Two gearmotors lie tail to tail in open pockets of a small robot's body. One part must hold both down and carry two line-sensor boards. Datum: midway between the motors, on the plane of their tops; x along the axle, y to the rear, z up, in mm.

- Motors: 12 wide, from x = ±3.5 to ±27.5. Their leads rise between the tails, within y = ±4.2.
- Loads: each wheel pushes up with 0.8 N at x = ±39; a jammed wheel twists its motor with 0.06 N m.
- Body: 52 wide inside. Bosses with 1.7 pilots end at z = 0 at (±18.2, -9.8). A wall at y = 6.2, 1.6 thick, has slots 8.6 wide and 2.3 high at x = ±18, from z = 0.
- Sensor boards: 14 wide, upright, backs on y = -13, centred on x = ±8, each with one 3 mm hole at z = 6.
- Indoors; 400 needed yearly.

The twist governs: 0.06 N m over a 12 mm wide motor lifts one edge with 5 N. A flat 2 mm plate, 51.4 mm wide, lies across both motors and takes this.

At the rear, two tabs 8 mm wide reach 1.3 mm into the wall's slots, so only the front edge needs screws, two in all. The tabs have bevelled ends to find the slots. A notch 8.6 mm wide, cut 10.8 mm into the rear edge, lets the motor leads rise between the tails.

Two upright blocks, 5.6 mm wide and 8.8 mm high, carry the sensor boards. Each has a pilot 5.6 mm deep for one tapping screw. A single screw would let a board turn. A 1.6 mm wide nose in the 2 mm gap between the boards stops each from swinging inward below its screw; the screw's grip must hold it the other way.

The part is printed in PLA with the motor side on the bed. That face comes out flat, and the tabs lie along the layers.

The part in CadQuery (millimetres):

```python
"""Motor clamp."""

import cadquery as cq

SIDES = (-1, 1)  # right, left
PCB = 1.6
PILOT, PILOT_DEEP, SCREW_CLEAR, BOSS = 1.7, 5.6, 2.6, 5.6
WHEEL_D = 44
AXLE = WHEEL_D / 2
TUB_W = 58
WALL = 3
INSIDE = TUB_W / 2 - WALL
PLAY = 0.2
SLIDE = 0.3
LEAD_IN = 0.5
MOTOR_W = 12
MOTOR_H = 10
MOTOR_TOP = AXLE + MOTOR_H / 2
POCKET = MOTOR_W / 2 + PLAY
CLAMP_T, TAB_X, TAB_W, TAB_L, LEAD_NOTCH = 2, 18, 8, 1.3, (8.6, 11)
CLAMP_SCREWS = [(side * 18.2, -9.8) for side in SIDES]
LINE_W = 14
LINE_X = 8
LINE_FACE = -13
LINE_Z = 36.5
LINE_HOLE = (0, -3.5)

half, screw_z = INSIDE - SLIDE, LINE_Z + LINE_HOLE[1] - MOTOR_TOP

plate = (
    cq.Workplane("XY")
    .center(0, (LINE_FACE + POCKET - PLAY) / 2)
    .rect(2 * half, POCKET - PLAY - LINE_FACE)
    .extrude(CLAMP_T)
)
nose = (  # nose between the two modules
    cq.Workplane("XY")
    .center(0, LINE_FACE)
    .rect(2 * LINE_X - LINE_W - 2 * PLAY, 2 * PCB)
    .extrude(CLAMP_T)
)
tabs = (
    cq.Workplane("XY")
    .pushPoints([(side * TAB_X, POCKET) for side in SIDES])
    .rect(TAB_W, 2 * TAB_L)
    .extrude(CLAMP_T)
    .edges("|Z")
    .fillet(0.6)
)
lead_notch = (  # way for the motor leads
    cq.Workplane("XY")
    .center(0, POCKET)
    .rect(LEAD_NOTCH[0], 2 * LEAD_NOTCH[1])
    .extrude(CLAMP_T)
    .edges("|Z")
    .fillet(1.5)
)
screws = cq.Workplane("XY").pushPoints(CLAMP_SCREWS).circle(SCREW_CLEAR / 2).extrude(CLAMP_T)

clamp = plate.union(nose).union(tabs).cut(lead_notch).cut(screws)
clamp = clamp.edges("|X and >Y").chamfer(LEAD_IN)  # the tabs

bosses = (
    cq.Workplane("XY")
    .pushPoints([(side * LINE_X, LINE_FACE + (PILOT_DEEP + 1) / 2) for side in SIDES])
    .rect(BOSS, PILOT_DEEP + 1)
    .extrude(screw_z + BOSS / 2)
)
pilots = (
    cq.Workplane("XZ", origin=(0, LINE_FACE, 0))
    .pushPoints([(side * LINE_X, screw_z) for side in SIDES])
    .circle(PILOT / 2)
    .extrude(-PILOT_DEEP)
)

result = clamp.union(bosses).cut(pilots)
```
